- Two of these, 40 mm apart, carry a small camera alongside an underwater arm's forearm.
- Datum: the forearm's axis. Forearm: hard-anodised tube, 104 mm outside. Camera: hard-anodised tube, 36 mm outside, parallel to it and 86 mm away, which leaves 16 mm between the tubes.
- A spacer block, 28 mm long and 20 mm wide, fills the space between the two clamps.
- The camera must slide lengthwise for aiming and come off with one hand tool, without opening the forearm.
- Load: if the outstretched arm slews and knocks the camera against something, it pushes with about 280 N, or 12 N m about the forearm for each clamp.
- Sea water to 300 m; the tubes' anodising must not be scratched.
- 40 a year.

Acetal doesn't scratch the anodising or corrode against it, and it bends enough for a slit clamp. I mill the clamp as one flat profile from 12 mm plate, which just fills the space beside the 28 mm spacer at a pitch of 40.

Two rings with 2.5 mm walls, one for each tube, share a 20 mm wide bridge. A 4.2 mm slit runs through the bridge into both rings, so a single M4 screw midway between the tubes closes both. Its thread is in the clamp itself, 7.9 mm long, and needs no nut.

With 1,000 N in the screw, each ring gets about 500 N, or 17 MPa. At a friction of 0.2 the larger ring then holds 2π × 500 × 0.2 × 0.052 = 33 N m, well over the 12 of a knock. The corners where rings and bridge meet are rounded by 2.6 mm.

CAD program (CadQuery, mm):

```python
"""Camera clamp. One screw across the slit draws both rings shut, on the forearm and on the camera."""

import cadquery as cq

CLEAR = {3: 3.4, 4: 4.5, 5: 5.5, 6: 6.6, 8: 9}
SLIT = 4.2
ARM_CAMERA = (36, 178, 40, 17, 10, 21)
FOREARM_D = 104
CAMERA_OFFSET = 86
CAMERA_CLAMP = 12

CAMERA_PINCH = (FOREARM_D / 2 + CAMERA_OFFSET - ARM_CAMERA[0] / 2) / 2

clamp = (
    cq.Workplane("XY")
    .circle(FOREARM_D / 2 + 2.5)
    .extrude(CAMERA_CLAMP / 2, both=True)
    .union(
        cq.Workplane("XY")
        .center(CAMERA_OFFSET, 0)
        .circle(ARM_CAMERA[0] / 2 + 2.5)
        .extrude(CAMERA_CLAMP / 2, both=True)
    )
    .union(cq.Workplane("XY").box(CAMERA_OFFSET, 20, CAMERA_CLAMP, centered=(False, True, True)))
    .edges("|Z and (not >X)")
    .fillet(2.6)
)

clamp = (
    clamp
    .cut(cq.Workplane("XY").circle(FOREARM_D / 2).extrude(CAMERA_CLAMP, both=True))
    .cut(
        cq.Workplane("XY")
        .center(CAMERA_OFFSET, 0)
        .circle(ARM_CAMERA[0] / 2)
        .extrude(CAMERA_CLAMP, both=True)
    )
    .cut(cq.Workplane("XY").box(CAMERA_OFFSET, SLIT, 2 * CAMERA_CLAMP, centered=(False, True, True)))
    .cut(cq.Workplane("XZ", origin=(CAMERA_PINCH, 0, 0)).circle(CLEAR[4] / 2).extrude(-10))
    .cut(cq.Workplane("XZ", origin=(CAMERA_PINCH, -SLIT / 2, 0)).circle(4 / 2).extrude(10 - SLIT / 2))
)

result = clamp
```
